Two copper busbars of opposite polarity stand one behind the other, 12 V apart. Contact pins fixed in the rear bar pass forward through the front one and must not touch it. The sleeve insulates a pin there and also holds the bars apart.

- Pin: 7 mm diameter, standing square on the rear bar's face.
- Gap between the bars: 2 mm.
- Front bar: 35 mm deep, 15 mm high, with a 10 mm hole on the pin's axis at mid height.
- Neighbouring pins: 13.5 mm apart.
- A module's rear face comes to 7 mm in front of the front bar.
- Load: mating a module can press the bars together with 75 N, at worst on one sleeve.
- The copper runs warm; the material must be flame-retardant.
- The sleeve is pushed in from the rear before the bars are joined.
- Quantity: 12,000 a year.

The radial room is 1.5 mm between a 7 mm pin and a 10 mm hole, and the sleeve is long. That calls for a moulding in glass-filled PBT V0, which stays stiff on warm copper.

A 2 mm thick flange fills the gap between the bars and traps the sleeve, so it needs no other fixing. At 12.5 mm diameter it leaves 1 mm to its neighbour and stays within the bar's height. It overlaps the hole's edge by 44 mm², so 75 N presses at 1.7 MPa.

The body is 9.8 mm at the flange and runs 36 mm forward, standing 1 mm out of the front bar to lengthen the path over the surface.

Outside and bore both taper by 0.5° in the same direction. The wall therefore stays at 1 mm throughout and the part leaves a long core pin. The bore is narrowest, 7.15 mm, at the front end.

The part in CadQuery (millimetres):

```python
"""Pin sleeve. The flange keeps the two bars apart. Its rear face lies on z = 0, against the rear bar; up is forward."""

import math
import cadquery as cq

DRAFT = 1
BAR_W = 35
BAR_GAP = 2
SLEEVE_D = 9.8
SLEEVE_BORE = 7.15
SLEEVE_FLANGE = 12.5
SLEEVE_L = BAR_GAP + BAR_W + 1

slope = math.tan(math.radians(DRAFT / 2))

# Half section: the outside narrows upwards, the bore widens downwards
sleeve = (
    cq.Workplane("XZ")
    .polyline([
        (SLEEVE_BORE / 2 + SLEEVE_L * slope, 0),
        (SLEEVE_FLANGE / 2, 0),
        (SLEEVE_FLANGE / 2, BAR_GAP),
        (SLEEVE_D / 2, BAR_GAP),
        (SLEEVE_D / 2 - (SLEEVE_L - BAR_GAP) * slope, SLEEVE_L),
        (SLEEVE_BORE / 2, SLEEVE_L),
    ])
    .close()
    .revolve(360, (0, 0, 0), (0, 1, 0))
)

result = sleeve
```
